Chips and coolant must be kept out of a ram's oiled guide, by a seal that touches three faces of the moving way. On the right way, with x from the ram's middle and y from the columns' front face, those faces are at x = 280, y = -295 and y = -235, the last from x = 170 outward. The seal lies on a steel plate whose edge is 2 mm from the way, under a retainer whose edge is 1.5 mm from it. M5 screws pass at (225, -311), (296, -311), (296, -219) and (190, -219). Screw heads of 13 mm at (250, -308) and (293, -265), M10 set screws at (268, -308) and (293, -283), and an 8 mm oil inlet at (250, -218) must stay reachable. In front of the way the ram's side stands at x = 210; behind it, at the guide's top, a pedestal of the saddle begins at y = -205. The left way mirrors this, but has no side gib and so lacks the two screws at x = 293. 120 are needed a year.

Oil and coolant rule out natural rubber, so this is NBR, cut flat from 3 mm sheet. A moulded lip would wipe more softly, but 120 pieces a year don't pay for a mould.

The inner edge is cut 0.4 mm inside the way's three faces, so the rubber presses on them all round. Plate and retainer hold it to within about 2 mm of the way. So short a lip can't fold over when the ram turns back.

Outside, it reaches 27 mm beyond the way in front and to the side, enough to surround the screws. Holes of 14 mm clear the M8 heads and holes of 11 mm the set screws, so the gibs can be adjusted with the wiper in place. The flat piece has no front or back and serves the left way turned over.

CAD program (build123d, mm):

```python
"""Way wiper. Its lip presses on the way all round"""

import functools
import math
from typing import NamedTuple
from build123d import *

X, Y, Z = Vector(1, 0, 0), Vector(0, 1, 0), Vector(0, 0, 1)
CUT = Mode.SUBTRACT
SIDES = (1, -1)
SADDLE_TOP = 3880
CHEEK_X = (282, 352)
WAY_X = (170, 280)
WAY_Y = (-295, -235)
LINER = 2
KEEPER_X = (214, 364)
GIB_X = 250
GIB_SCREW_UP, GIB_PUSH_ASIDE = 11, 18
WIPER = 3
WIPER_PRESS = 0.4
WIPER_WIDE = 27
COLLAR_BACK = -207
OIL_BORE_X = 250
OIL_BORE_IN = 15
OIL_BORE_D = 8
METRIC = {5: (0.8, 5.5, 8.5, 4), 6: (1, 6.6, 10, 5), 8: (1.25, 9, 13, 6), 10: (1.5, 11, 16, 8), 12: (1.75, 13.5, 18, 10),
          14: (2, 15.5, 21, 12), 16: (2, 17.5, 24, 14), 20: (2.5, 22, 30, 17), 24: (3, 26, 36, 19)}
DRILL_POINT = math.tan(math.radians(31))


def polygon(*outlines, r=0):
    with BuildSketch() as sketch:
        for points in outlines:
            Polygon(*points, align=None)
        if r:
            fillet(sketch.vertices(), r)
    return sketch.sketch


def prism(axis, sketch, *spans, mode=Mode.ADD):
    """Extrudes a sketch over each span of an axis. The sketch lies in (y, z) for x, in (x, z) for y, in (x, y) for z."""
    plane, way = {"x": (Plane.YZ, X), "y": (Plane.XZ, Y), "z": (Plane.XY, Z)}[axis]
    for length in {round(abs(b - a), 4) for a, b in spans}:
        faces = [Pos(way * min(a, b)) * (plane * face) for a, b in spans if round(abs(b - a), 4) == length for face in sketch.faces()]
        extrude(faces, length, way, mode=mode)


def turned(points, mode=Mode.ADD):
    """Revolves an outline of (diameter, z) about z."""
    revolve(Plane.XZ * polygon([(d / 2, z) for d, z in points]).face(), Axis.Z, mode=mode)


class Bore(NamedTuple):
    """A drilled hole along -z of its place; tap: the thread's diameter, reach: its depth, fine: its pitch, if not coarse."""
    place: Location
    d: float
    depth: float
    tap: int = 0
    reach: float = 0
    sink: float = 0
    reamed: bool = False
    fine: float = 0


def tapped(places, m, reach, depth=None, fine=0):
    pitch = fine or METRIC[m][0]
    return [Bore(place, round(m - pitch + 0.001, 1), depth or reach + math.ceil(2 * pitch), m, reach, fine=fine) for place in places]


def through(points, thick, d=0, m=0):
    """Plain or tapped holes through a plate that lies on z = 0."""
    places = [Pos(x, y, thick) for x, y in points]
    return tapped(places, m, thick + 2 * METRIC[m][0]) if m else [Bore(p, d, thick + 1) for p in places]


@functools.cache
def drill_shape(d, depth, tap, reach, sink):
    mouth = [(tap, 0), (tap, -reach), (d, -reach)] if tap else [(sink, 0), (d, (d - sink) / 2)] if sink else [(d, 0)]
    with BuildPart() as hole:
        turned([(0, 0), *mouth, (d, -depth), (0, -depth - d / 2 * DRILL_POINT)])
    return hole.part.solid()


def drill(bores):
    add([b.place * drill_shape(*b[1:6]) for b in bores], mode=CUT)


WAY_SEAT, KEEPER_SEAT = WAY_Y[1] + LINER, WAY_Y[0] - LINER
PULL_AT = [(GIB_X, KEEPER_SEAT - GIB_SCREW_UP), (CHEEK_X[0] + GIB_SCREW_UP, sum(WAY_Y) / 2)]
PUSH_AT = [(PULL_AT[0][0] + GIB_PUSH_ASIDE, PULL_AT[0][1]), (PULL_AT[1][0], PULL_AT[1][1] - GIB_PUSH_ASIDE)]
WIPER_AT = [(225, -311), (296, -311), (296, -219), (190, -219)]
OIL_INLETS = [Vector(s * OIL_BORE_X, WAY_SEAT + OIL_BORE_IN, SADDLE_TOP) for s in SIDES]


def way_collar(gap, front, side, thick, holes):
    """A plate round the right way's three faces; turned over, it fits the left one."""
    x, y0, y1 = WAY_X[1] + gap, WAY_Y[0] - gap, WAY_Y[1] + gap
    outline = [(KEEPER_X[0], y0), (KEEPER_X[0], front), (side, front), (side, COLLAR_BACK), (WAY_X[0] + 2, COLLAR_BACK), (WAY_X[0] + 2, y1), (x, y1), (x, y0)]
    with BuildPart() as collar:
        prism("z", polygon(outline), (0, thick))
        drill(holes)
    return collar.part


OIL_AT = [tuple(OIL_INLETS[0])[:2]]
gap = -WIPER_PRESS
thick = WIPER

holes = through(PULL_AT, thick, 14) + through(PUSH_AT, thick, METRIC[10][1]) + through(OIL_AT, thick, OIL_BORE_D) + through(WIPER_AT, thick, METRIC[5][1])

result = way_collar(gap, WAY_Y[0] - WIPER_WIDE, WAY_X[1] + WIPER_WIDE, thick, holes)
```
